Each belt slide in a small robot ends in two open pulley housings. One cap design must close both kinds and keep the bearings from falling out when the belt is slack.

- Datum: pulley axis along y, x outward; the housing's mouth lies at x = 22.5.
- The mouth is 74 x 44 outside and 68 x 38 inside, with 9 mm screw bosses at y ±31, z ±16.
- Bearings: 22 outside, from y ±26 to ±32. The belt pulls them away from the cap.
- Four M4 screws go through at the bosses. On idler housings their heads must end flush.
- On drive housings a bracket lies flat on the cap at x = 26, and 6 mm bushes pass through it at (y -31, z -16) and (31, 16).
- Yearly need: 1,800. Dry, indoors.

The working belt load never reaches the cap, so a 3.5 mm plate of glass-filled polyamide is enough. With 1,800 a year it is moulded, parted at its inner face.

Two tongues, 3 mm thick and 16 mm wide, reach in at y ±29. Their ends are hollowed to 11.3 mm radius, so they stand 0.3 mm off the outer rings and never touch the inner ones. The bearing's own 11 mm radius leaves no room for moulding scatter: a tongue 0.1 mm too long, or a housing as much too shallow, pinches the bearing or holds the cap off the mouth. The 0.3 mm takes up both together, and the rings still cannot fall out.

Two ribs, 2.5 mm deep, centre the cap with 0.15 mm of room to the housing's walls. They are 51 mm long and stop 1 mm short of the bosses.

All four holes are countersunk to 9.1 mm for flush M4 heads. The two on the bush diagonal are 6.2 mm wide and the others 4.5 mm. At the drive end the bushes pass and the countersinks stay empty under the bracket, so one mould serves both ends.

CAD program (FreeCAD, mm):

```python
"""Housing cap. Closes an end housing; two ribs centre it, and its tongues keep the bearings in their saddles."""

import math

import FreeCAD as App
import Part
from FreeCAD import Vector

CLEAR = {3: 3.4, 4: 4.5, 5: 5.5, 6: 6.6, 8: 9.0}
END_L, END_W, END_H, END_EDGE = 52, 74, 44, 1.5
END_WALL = 3
CAP_T = 3.5
CAP_PLAY = 0.15
CAP_SINK = 9.1
TIE_Y, TIE_Z, TIE_BOSS = 31, 16, 9
BUSH_D = 6
BUSH_PLAY = 0.2
TONGUE_T = 3
TONGUE_W = 16
TONGUE_PLAY = 0.3  # to the bearings' outer rings, for moulding scatter
BEARING_D = 22
BEARING_W = 6
BEARING_Y = 26
MOUTH_X = END_L / 2 - CAP_T  # where a housing meets its cap
TIES = [(y, z) for y in (-TIE_Y, TIE_Y) for z in (-TIE_Z, TIE_Z)]
BUSHED = [(-TIE_Y, -TIE_Z), (TIE_Y, TIE_Z)]
SIDES = (-1, 1)


def rounded_rectangle(x, width, height, radius):
    y, z = width / 2, height / 2
    yc, zc = y - radius, z - radius
    m = radius * math.sqrt(0.5)
    return Part.Wire([g.toShape() for g in (
        Part.LineSegment(Vector(x, -yc, -z), Vector(x, yc, -z)),
        Part.Arc(Vector(x, yc, -z), Vector(x, yc + m, -zc - m), Vector(x, y, -zc)),
        Part.LineSegment(Vector(x, y, -zc), Vector(x, y, zc)),
        Part.Arc(Vector(x, y, zc), Vector(x, yc + m, zc + m), Vector(x, yc, z)),
        Part.LineSegment(Vector(x, yc, z), Vector(x, -yc, z)),
        Part.Arc(Vector(x, -yc, z), Vector(x, -yc - m, zc + m), Vector(x, -y, zc)),
        Part.LineSegment(Vector(x, -y, zc), Vector(x, -y, -zc)),
        Part.Arc(Vector(x, -y, -zc), Vector(x, -yc - m, -zc - m), Vector(x, -yc, -z)),
    )])


def rectangle(x, y, z, width, height):
    w, h = width / 2, height / 2
    return Part.makePolygon([
        Vector(x, y - w, z - h),
        Vector(x, y + w, z - h),
        Vector(x, y + w, z + h),
        Vector(x, y - w, z + h),
        Vector(x, y - w, z - h),
    ])


def tapered_bar(y, z, width, height, length, taper):
    """A bar from the mouth plane into the housing, narrowing by taper degrees a side."""
    inset = length * math.tan(math.radians(taper))
    return Part.makeLoft([
        rectangle(MOUTH_X, y, z, width, height),
        rectangle(MOUTH_X - length, y, z, width - 2 * inset, height - 2 * inset),
    ], True, True)


middle = BEARING_Y + BEARING_W / 2
inset = CAP_T * math.tan(math.radians(1))
cap = Part.makeLoft([
    rounded_rectangle(MOUTH_X, END_W, END_H, END_EDGE),
    rounded_rectangle(MOUTH_X + CAP_T, END_W - 2 * inset, END_H - 2 * inset, END_EDGE - inset),
], True, True)

ribs = [
    tapered_bar(0, side * (END_H / 2 - END_WALL - CAP_PLAY - 1), 2 * TIE_Y - TIE_BOSS - 2, 2, 2.5, 4)
    for side in SIDES
]
tongues = [tapered_bar(side * middle, 0, TONGUE_T, TONGUE_W, MOUTH_X - 5, 1) for side in SIDES]
cap = cap.multiFuse(ribs + tongues).removeSplitter()

cuts = [Part.makeCylinder(BEARING_D / 2 + TONGUE_PLAY, END_W, Vector(0, -END_W / 2, 0), Vector(0, 1, 0))]
for tie in TIES:
    d = BUSH_D + BUSH_PLAY if tie in BUSHED else CLEAR[4]
    at, way = Vector(END_L / 2, *tie), Vector(-1, 0, 0)
    cuts.append(Part.makeCylinder(d / 2, CAP_T, at, way))
    cuts.append(Part.makeCone(CAP_SINK / 2, 0, CAP_SINK / 2, at, way))
for tool in cuts:
    cap = cap.cut(tool)

result = cap
Part.show(result)
```
